We need the non-return flap in the floor of a pool robot's filter basket. It opens with the incoming water and closes by itself when the pumps stop, so the dirt stays in. It lies on a flat raised seat, 44 x 116 mm, whose centre is the datum. The mouth in the seat runs from x = -11 to 17 and y = -50 to 50. A steel strip 9 mm wide clamps the flap along x = -17, with screws at y = -38, 0 and 38. Round each screw a collar 5 mm across stands 1.2 mm above the seat, and the strip comes down onto it. The basket holds 1 kg of wet dirt; when it is lifted out, about 2 N of that rests over the mouth. Pool water, sand and leaves. 2,000 a year.

Silicone sheet can be valve and hinge at once, and has no pin for sand to jam. I cut the flap from 1.5 mm sheet on a steel-rule die: 43.8 x 112 mm, with 6 mm corners.

It covers the mouth by 4.9 mm at the free edge and 6 mm at each end. Three 5 mm holes drop over the collars. The strip then squeezes the sheet from 1.5 to 1.2 mm, which is 20%: enough to hold it, and the collars prevent more. The flap bends along the strip's edge, 1.5 mm from the mouth.

The thickness is a compromise. Thinner sheet lifts more easily, while thicker sheet bridges the 28 mm mouth better. With 2 N on it in air, this one will sag. Whether its free edge stays on the seat has to be tested with a full basket.

CAD program (CadQuery, mm):

```python
"""Intake flap. Lifts with the flow, and keeps the dirt in when the turbines stop."""

import cadquery as cq

RISER_X = 22.5
RISER_Y = 58.5
FLAP_T = 1.5
FLAP_COLLAR_D = 5
FLAP_SCREWS = [(-17, y) for y in (-38, 0, 38)]

flap = (
    cq.Workplane("XY")
    .rect(2 * (RISER_X - 0.6), 2 * (RISER_Y - 2.5))
    .extrude(FLAP_T)
    .edges("|Z")
    .fillet(6)
)
flap = flap.cut(
    cq.Workplane("XY").pushPoints(FLAP_SCREWS).circle(FLAP_COLLAR_D / 2).extrude(FLAP_T)
)

result = flap
```
